- Three of these hold a brake's fixed plate off its magnet, and keep the armature from turning.
- Stack between magnet face and plate: armature 3 mm, friction disc 4 mm, and 0.2 mm of air with the brake on. That air gap decides whether the magnet can pull in.
- An M3 screw passes through each one, at 23 mm from the shaft's axis.
- The armature slides along them, in open notches 5.2 mm wide.
- The friction disc spins inside them, 39.5 mm across.
- Side load: about 13 N each from the armature at 1.7 N m of brake torque.
- 150,000 a year.

Length is what matters: 3 + 4 + 0.2 = 7.2 mm. An error here goes straight into a 0.2 mm gap, so the ends are ground.

The rest follows from guiding the armature. At 5 mm outside, the spacer has 0.2 mm of play in the notch, enough for free sliding with little rocking. Its inner edge lies 20.5 mm from the axis, 0.75 mm clear of the disc. A 3.2 mm bore passes the M3 screw and leaves a 0.9 mm wall, ample for 13 N from the side.

Turning 150,000 small tubes from bar would waste the bore and take machine time. I extrude them from C10C wire on a header and pierce them, then tumble and grind. The shape is a plain tube, with no head or step, so it fits either way round.

The model, in CadQuery:

```python
"""Brake spacer."""

import cadquery as cq

X_YOKE = -101.5
YOKE_L = 21
BRAKE_GAP = 0.2
ARMATURE_T = 3
DISC_T = 4
X_POLE = X_YOKE + YOKE_L
X_ARMATURE = X_POLE + BRAKE_GAP
X_DISC = X_ARMATURE + ARMATURE_T
X_PLATE = X_DISC + DISC_T
SPACER_D = 5
SPACER_BORE = 3.2
SPACER_L = X_PLATE - X_POLE
outer = SPACER_D
inner = SPACER_BORE
height = SPACER_L

ring = cq.Workplane("XY").circle(outer / 2).circle(inner / 2).extrude(height)

result = ring
```
